This is the axle on which one side of a tilting mirror hangs. Positions run along its axis from the centre of the wall bracket's ball, outward positive, in mm.

- Frame sleeve: 19.05 tube, 1.4 wall, outer face at −25.5, with an 11.1 hole for the stud, which is fixed there for good.
- Ball: bore 6.3 from −8.5 to −1, with 13.5 recesses on both sides.
- Nylon washers, 12 × 6.4 × 1.6, against both ends of that bore.
- Keyed washer from 0.6 to 2.1, hole 4.5 × 6.2; it must turn with the stud and be able to follow wear inward.
- Disc springs, bore 6.2, from 2.1 to 4.7.
- Knob from 4.7 to 21.7, with an M6 × 1 thread 12.5 deep.
- A 2.6 × 5.8 nylon pellet lies across the stud at 10.7, to drag in the knob's thread.
- Loads: 150 N across the bore; 100 N across the knob, from a hand; 380 N along the axis, at most 790 N.
- Steam; the visible part is chrome.
- 4,000 a year, two per mirror.

S355 steel brazes well and turns from bar. An 11 mm spigot, 3.5 mm long, enters the sleeve with 0.05 mm all round for the braze, and the 12.7 mm collar's shoulder seats on the tube. The collar runs to −10.1, where its end face presses the inner nylon washer.

From there the stud is 6 mm to its tip at 13.7, which leaves 9 mm of thread in the knob. With 150 N at the far end of the bore, the journal sees 150 × 9.1 / 21.2 mm³ = 64 MPa at the collar. Flat springs add 790 / 28.3 = 28 MPa, and the sum is still far below yield. A hand's 100 N at the knob's outer end strains the first thread more, at 2.1. At the thread's root, cut under size as below, it makes 100 × 19.6 / 9.8 mm³ = 200 MPa, and flat springs add 790 / 16.7 = 47 MPa. That 247 MPa is the stud's highest stress, against a yield of 355 MPa.

Two flats, milled to 4.38 mm across, drive the keyed washer. They start at −0.5, so the washer can follow as the nylon wears, and run out in a curve inside the bore. The thread stops at 2.1, so the washer lies on plain flats.

A 2.5 mm cross hole grips the pellet. Flats and hole are milled in one set-up. The stud is plated with its sleeve, with the thread and flats masked from the chrome. They still take the nickel, 0.03 mm a side. The flats then measure 4.44 mm, which leaves the keyed washer 0.06 mm of play to slide; milled to 4.44 mm, they would grow to 4.50 mm and leave it none. The thread's pitch diameter grows by 0.12 mm, which would bind the knob, so the thread is cut 0.12 mm under size.

CAD program (CadQuery, mm):

```python
"""Pivot stud."""

import cadquery as cq

SPAN_X = 480
SLEEVE_D = 19.05
PIVOT_X = 275
COLLAR_D = 12.7
SPIGOT_D = 11
SPIGOT_L = 3.5
THREAD_D = 6                          # the journal, and the M6 thread, which is cut 0.12 under size for the nickel
TIP_CHAMFER = 0.7
INNER_SEAT = -8.5
OUTER_SEAT = -1
NYLON_T, KEYED_T = 1.6, 1.5
SPRING_FREE = 1
SPRINGS, SPRING_SET = 3, 0.4          # in series, pressed so far in all: 380 N
SPRING_H = SPRING_FREE - SPRING_SET / SPRINGS
KEY_W = 4.5
FLATS, FLAT_RUN_OUT = KEY_W - 0.12, 2             # across the stud's two flats, before the nickel adds 0.06
ENGAGE = 9                            # thread in the knob
EDGE = 0.5
COLLAR_ROOT = (SPAN_X + SLEEVE_D) / 2 - PIVOT_X
STUD_ROOT = COLLAR_ROOT - SPIGOT_L
SHOULDER = INNER_SEAT - NYLON_T
FLAT_FROM = OUTER_SEAT + EDGE         # the keyed washer can follow as the nylon settles
KEYED_AT = OUTER_SEAT + NYLON_T
SPRING_AT = KEYED_AT + KEYED_T        # the thread ends here, so the keyed washer lies on plain flats
KNOB_AT = SPRING_AT + SPRINGS * SPRING_H
STUD_TIP = KNOB_AT + ENGAGE
PELLET_HOLE = 2.5
PELLET_AT = STUD_TIP - 3


stud = (
    cq.Workplane("XZ")
    .polyline([
        (0, STUD_ROOT), (SPIGOT_D / 2, STUD_ROOT), (SPIGOT_D / 2, COLLAR_ROOT), (COLLAR_D / 2, COLLAR_ROOT),
        (COLLAR_D / 2, SHOULDER), (THREAD_D / 2, SHOULDER), (THREAD_D / 2, STUD_TIP - TIP_CHAMFER),
        (THREAD_D / 2 - TIP_CHAMFER, STUD_TIP), (0, STUD_TIP),
    ])
    .close()
    .revolve(360, (0, 0), (0, 1))
)

flat = (                                                          # two flats drive the keyed washer
    cq.Workplane("XY")
    .box(THREAD_D, 2 * THREAD_D, 2 * STUD_TIP, centered=(False, True, False))
    .edges("|Y")
    .fillet(FLAT_RUN_OUT)
    .translate((FLATS / 2, 0, FLAT_FROM - FLAT_RUN_OUT))
)
pellet_hole = (
    cq.Workplane("XZ")
    .moveTo(0, PELLET_AT)
    .circle(PELLET_HOLE / 2)
    .extrude(THREAD_D, both=True)
)

result = stud.cut(flat).cut(flat.mirror("YZ")).cut(pellet_hole)
```
